In a robot finger, a link carries motion from a fixed pin beside the knuckle to a pin on the outer segment, so that both joints close together. The pins are 2.008 mm thick and 32.24 mm apart, each across a slot 3.2 mm wide, and the link is pushed with up to 120 N while it rocks slowly through about a quarter turn. A bush 4.03 mm across also crosses the outer slot, 5.95 mm from the pin there, and with the finger shut its centre comes within 3.89 mm of the line between the pins, about 4.5 mm short of the outer one. The yearly need is 800, for use indoors.

A flat bar with two eyes does the job, so it is cut by laser from 2.5 mm stainless sheet, which leaves 0.35 mm on each side in the slots. A laser edge is too rough and loose for a pivot, so both eyes are reamed to 2.02 mm, 0.012 over the pin.

The eyes are 4.6 mm across. A bar as wide as that all along would hit the bush when the finger shuts: 3.89 - 2.02 - 2.3 is less than nothing. So the link is waisted to 2.8 mm from 4.5 mm inside each eye, which leaves just under 0.5 mm. Both ends and both edges are alike, so either end can go outward. The faces differ: only one has the eyes' 0.2 mm lead-ins, and it must look to the side from which both pins are pressed in.

The waist has 2.8 × 2.5 = 7 mm², and 120 N gives 17 MPa there. At so short a length buckling is no concern.

CAD program (CadQuery, mm):

```python
"""Finger link."""

from math import acos, atan2, cos, degrees, dist, radians, sin
import cadquery as cq

DOWEL_HOLE = 2.02
HOLE_LEAD_IN = 0.2  # on holes under 3 mm
MID_JOINT = (-4.5, 32.5)
LINK_ROOT = (-4.5, -4)
LINK_TIP = (3.9, -4.5)  # from the middle joint
LINK_T, LINK_EYE_R = 2.5, 2.3


def polar(r, angle, origin=(0, 0)):
    return origin[0] + r * cos(radians(angle)), origin[1] + r * sin(radians(angle))


LINK_END = (MID_JOINT[0] + LINK_TIP[0], MID_JOINT[1] + LINK_TIP[1])


def lobes(*circles):
    """The outline that runs anticlockwise, tangent, round circles (u, v, r); a negative radius is a hollow."""
    pairs = list(zip(circles, circles[1:] + circles[:1]))
    normals = [degrees(atan2(b[1] - a[1], b[0] - a[0]) - acos((a[2] - b[2]) / dist(a[:2], b[:2]))) for a, b in pairs]
    outline = cq.Workplane("XY").moveTo(*polar(circles[0][2], normals[0], circles[0]))
    for (a, b), come, go in zip(pairs, normals, normals[1:] + normals[:1]):
        turn = (go - come) % 360 - 360 * (b[2] < 0)
        outline = outline.lineTo(*polar(b[2], come, b)).threePointArc(
            polar(b[2], come + turn / 2, b), polar(b[2], come + turn, b)
        )
    return outline.close()


length = dist(LINK_ROOT, LINK_END)
link = (
    lobes(
        (0, 0, LINK_EYE_R),
        (4.5, -5.4, -4),
        (length - 4.5, -5.4, -4),
        (length, 0, LINK_EYE_R),
        (length - 4.5, 5.4, -4),
        (4.5, 5.4, -4),
    )
    .extrude(LINK_T)
    .faces(">Z")
    .workplane(origin=(0, 0, LINK_T))
    .pushPoints([(0, 0), (length, 0)])
    .cskHole(DOWEL_HOLE, DOWEL_HOLE + 2 * HOLE_LEAD_IN, 90)
)

result = link
```
